The back of a splashed pump cabinet, 200 a year, has to be closed by a panel that also carries the operator's gauge, run selector and start button. Seen from behind and measured from the middle of its bottom edge, which stands on the cabinet's floor, it fits between 20 mm square posts 160 mm apart and under a rail at 734 mm; the gauge, with a 50 mm case and three M3 screws on a 62 mm circle, one at the top, sits 28 mm right and 660 up, the selector 40 left and 660 up, and the button 28 right and 510 up, both with size 22 heads to IEC 60947-5-1 (22.5 mm hole, and a 3.2 mm notch at the top, 24.1 across), while M5 studs for tube clips stand inside at 8 right, 291 up and 0.5 left, 592 up. When someone leans on the cabinet with 200 N, nearly all of it can reach this panel as a sideways force in its own plane, since the front has only a door, which braces nothing.

Closing the back, holding three devices and bracing the frame can all be done by one folded sheet. It is 1.2 mm 304 stainless, cut by laser, which also gives the device holes their notches, and folded on the brake.

The face is 159.6 × 733.8 mm, which leaves 0.2 mm at each post and under the rail for fitting before it is welded. Flanges 15 mm deep on all four sides stiffen the thin sheet. They stay within the 20 mm depth of the posts and lie along them.

As a brace the panel is hardly loaded. Its weakest row is at 660 mm, where the gauge's and selector's holes leave 159.6 − 51 − 22.5 = 86 mm of sheet: 200 N / (86 × 1.2) = 1.9 N/mm² on average.

The gauge's hole is 51 mm, 1 mm over its case, with 3.4 mm holes for its screws. The notches keep the selector and the button's head from turning under the hand.

CAD program (build123d, mm):

```python
"""Rear panel. Carries the gauge, the run selector and the start button.

The origin is the middle of the outer face, 366.9 above the bottom edge. Seen from behind, x points right, y up and z toward the viewer.
The devices' places (..._AT) are the cabinet's: their z is the height above the ground, and their x points left, so its sign is turned below.
"""

from build123d import *

Z = Vector(0, 0, 1)
CLEAR = {3: 3.4, 4: 4.5, 5: 5.5, 6: 6.6, 8: 9, 10: 11}
SKIN, SKIN_R = 1.2, 1.5  # the sheet's thickness and inside bend radius
CORNER_GAP = 0.2  # between the flanges of a pan
FIT_GAP = 0.2  # at each post and under the rail
BASE_Z = 120
BODY_W, BODY_D, FRAME_Z = 200, 260, 894
POST = 20
RAIL_H = 40
POST_L = FRAME_Z - BASE_Z
OPENING_W = BODY_W - 2 * POST
PANEL_H, PANEL_FLANGE = POST_L - RAIL_H - FIT_GAP, 15
PANEL_Z = BASE_Z + PANEL_H / 2
GAUGE_AT = Vector(-28, BODY_D / 2, 780)
GAUGE_D = 50
GAUGE_CIRCLE = 62
SELECTOR_AT = Vector(40, BODY_D / 2, 780)
SELECTOR_HOLE = 22.5
SELECTOR_KEY_W, SELECTOR_KEYWAY = 3.2, 24.1  # the standard's notch against turning, measured across the hole
START_BUTTON_AT = GAUGE_AT - Z * 150


def block(x, y, z, mode=Mode.ADD):
    """Each side is (from, to), or a width about the middle."""
    spans = [side if isinstance(side, tuple) else (-side / 2, side / 2) for side in (x, y, z)]
    with Locations(tuple((a + b) / 2 for a, b in spans)):
        Box(*(abs(b - a) for a, b in spans), mode=mode)


def channel_section(width, depth, t, r, plane):
    """A folded U: its back lies on the plane's x axis, and its legs hang down."""
    with BuildSketch(plane) as sketch:
        with Locations((0, -depth - r)):
            RectangleRounded(width, 2 * (depth + r), r + t)
            RectangleRounded(width - 2 * t, 2 * (depth + r - t), r, mode=Mode.SUBTRACT)
        Rectangle(width, 2 * depth, mode=Mode.INTERSECT)
    return sketch.sketch


def pan(w, d, h, t, r, lip=0):
    """A sheet with its face on z = 0 and four flanges folded down; the two along x cover the ends of the others, which may end in a lip."""
    bend = r + t
    relief = bend + CORNER_GAP
    if lip:
        extrude(box_section(w, h, t, bend, Plane.XZ.shift_origin(-Z * h / 2)), d / 2 - bend, both=True)
        block(w - 2 * lip, d, (-h, -h / 2), Mode.SUBTRACT)
    else:
        extrude(channel_section(w, h, t, r, Plane.XZ), d / 2 - bend, both=True)
    extrude(channel_section(d, h, t, r, Plane.YZ), w / 2 - bend, both=True)
    for side in (-1, 1):
        block(w, (side * (d / 2 - t), side * d / 2), (-h, -relief))
        block((side * (w / 2 - t), side * w / 2), d - 2 * (t + CORNER_GAP), (relief - h if lip else -h, -relief))


def box_section(w, h, wall, r, plane=Plane.XY):
    with BuildSketch(plane) as sketch:
        RectangleRounded(w, h, r)
        RectangleRounded(w - 2 * wall, h - 2 * wall, r - wall, mode=Mode.SUBTRACT)
    return sketch.sketch


def device_hole():
    """IEC 60947-5-1 size 22, with its notch toward +y."""
    Hole(SELECTOR_HOLE / 2)
    block(SELECTOR_KEY_W, (0, SELECTOR_KEYWAY - SELECTOR_HOLE / 2), (-SKIN, 0), Mode.SUBTRACT)


with BuildPart() as panel:
    pan(OPENING_W - 2 * FIT_GAP, PANEL_H, PANEL_FLANGE, SKIN, SKIN_R)
    with Locations(*[(-at.X, at.Z - PANEL_Z) for at in (SELECTOR_AT, START_BUTTON_AT)]):
        device_hole()
    with Locations((-GAUGE_AT.X, GAUGE_AT.Z - PANEL_Z)):
        Hole((GAUGE_D + 1) / 2)
        with PolarLocations(GAUGE_CIRCLE / 2, 3, 90):
            Hole(CLEAR[3] / 2)

result = panel.part
```
